- Joins a ball nut to the slide plate that lifts and lowers a laser cutting head. Lengths run from the screw's upright axis and the underside of the nut's flange.
- Nut: body 39 mm in diameter, 37 long below the flange. The flange is 62 across, with flats 46 apart that lie parallel to the slide plate. It has four 5.5 holes on a 50 circle, 30° off the line parallel to the plate.
- Slide plate: flat back, 32 in front of the axis. It can be drilled, and is reached from its front.
- Room: the carriage's fixed plate is 28 behind the axis, the guide rails' strips 92 to either side. At the lowest position the screw's end bearing is 77 below the flange.
- Load, up or down: 7.2 N m x 2π x 0.9 / 0.010 m = 4.1 kN at the motor's peak.
- Enclosed, greased space. 100 a year.

The nut pushes with 4.1 kN, 32 mm away from the plate that it has to move, so the block must carry a moment as well as a force.

- **Process:** milled from a block of 6061-T6 and bored through at 39.1. That leaves the 39 nut body 0.05 all round, to slide in freely. The nut is screwed to the block first. The block then follows the screw sideways on the slide plate, whose 6.6 holes leave the M6 screws 0.3 all round, before these are tightened.
- **Depth, 57:** 32 reaches the slide plate. The other 25 covers the flange, whose flat lies at 23, and leaves 3 to the carriage's plate.
- **Plate screws:** four M6 threads, 16 deep, in a pattern 70 wide and 28 high. The moment is 4.1 kN x 32 mm = 131 N m. Over 28 mm that makes 4.7 kN, or 2.3 kN on each screw of a row.
- **Width, 90:** it sets these threads 35 either side of the axis, clear of the bore.
- **Height, 50:** it houses the nut's 37 and both rows of screws.
- **Nut screws:** four M5 threads, 14 deep, in the top face match the flange.

The model, in CadQuery:

```python
"""Nut block. z runs down from the underside of the nut's flange, so the top face is z = 0; y runs from the screw's axis toward the slide plate."""

import math
import cadquery as cq

CARRIAGE_X = (170, 190)
SCREW_X = CARRIAGE_X[1] + 28
SLIDE_X = (250, 290)
PIVOT_Z = 1345

NUT_Z = (PIVOT_Z + 255, PIVOT_Z + 305)
NUT_SCREWS = [
    (50 / 2 * math.cos(math.radians(angle)), 50 / 2 * math.sin(math.radians(angle)))
    for angle in (30, 150, 210, 330)
]

height, front = NUT_Z[1] - NUT_Z[0], SLIDE_X[0] - SCREW_X

housing = (
    cq.Workplane("XY", origin=(0, -25, 0))
    .box(90, front + 25, height, centered=(True, False, False))
    .copyWorkplane(cq.Workplane("XY"))
    .circle(39.1 / 2)
    .cutBlind(height)
    .copyWorkplane(cq.Workplane("XY"))
    .pushPoints(NUT_SCREWS)
    .circle(5 / 2)
    .cutBlind(14)
    .copyWorkplane(cq.Workplane("XZ", origin=(0, front, height / 2)))
    .rarray(70, 28, 2, 2)
    .circle(6 / 2)
    .cutBlind(16)
)

result = housing
```
